A tilting spray boom on a drone needs an axle that also ties the two landing skids together. From the axle's middle, the skids lie at ±240 mm, each with 25 mm saddles reaching 14 mm either side and one M6 bolt running fore and aft through skid and axle; the boom turns through 40 degrees on two plastic bushes, bore 25.15 and 24 wide, at ±140 mm, and its actuator can load each with 350 N. Between each bush and its saddle a loose spacer tube, bore 26 and 73.5 long, sits on the axle and keeps the boom from sliding sideways. Water and grit reach it all day, and 300 are needed a year.

Saddles and bushes both ask for a 25 mm round, so the wall is what I choose. The bushes stand 100 mm inside the supports, so 350 N on each bends the length between them with 35 N·m. A wall of 1.2 has a section modulus of 510 mm³: 69 MPa, about a quarter of what 6061-T6 yields at. A solid bar would weigh over five times as much for no use.

I saw the tube to 528, which leaves 10 mm beyond each saddle and room for a rubber plug in the end. The only other work is a 6.6 hole through both walls at ±240. The bending has died away there, so the holes cost no strength that matters. The span between them stays plain, because the bushes slide on from the ends. Anodising gives the plastic a hard surface to turn on and keeps out corrosion.

The part in FreeCAD (millimetres):

```python
"""Boom bar."""

import FreeCAD as App
import Part
from FreeCAD import Vector

SIDES = (-1, 1)
X, Y = Vector(1, 0, 0), Vector(0, 1, 0)
CLEAR = {3: 3.4, 4: 4.5, 5: 5.5, 6: 6.6, 8: 9}
SKID_D = 25
SKID_Y = 240
BAR_WALL = 1.2
BAR_OVER = 24

bar_half = SKID_Y + BAR_OVER
start = Vector(0, -bar_half, 0)

outer = Part.makeCylinder(SKID_D / 2, 2 * bar_half, start, Y)
bore = Part.makeCylinder(SKID_D / 2 - BAR_WALL, 2 * bar_half, start, Y)
tube = outer.cut(bore)

# Where a bar crosses a skid
bar_holes = [
    Part.makeCylinder(CLEAR[6] / 2, SKID_D + 3, Vector(-(SKID_D + 3) / 2, side * SKID_Y, 0), X)
    for side in SIDES
]

result = tube.cut(bar_holes)
Part.show(result)
```
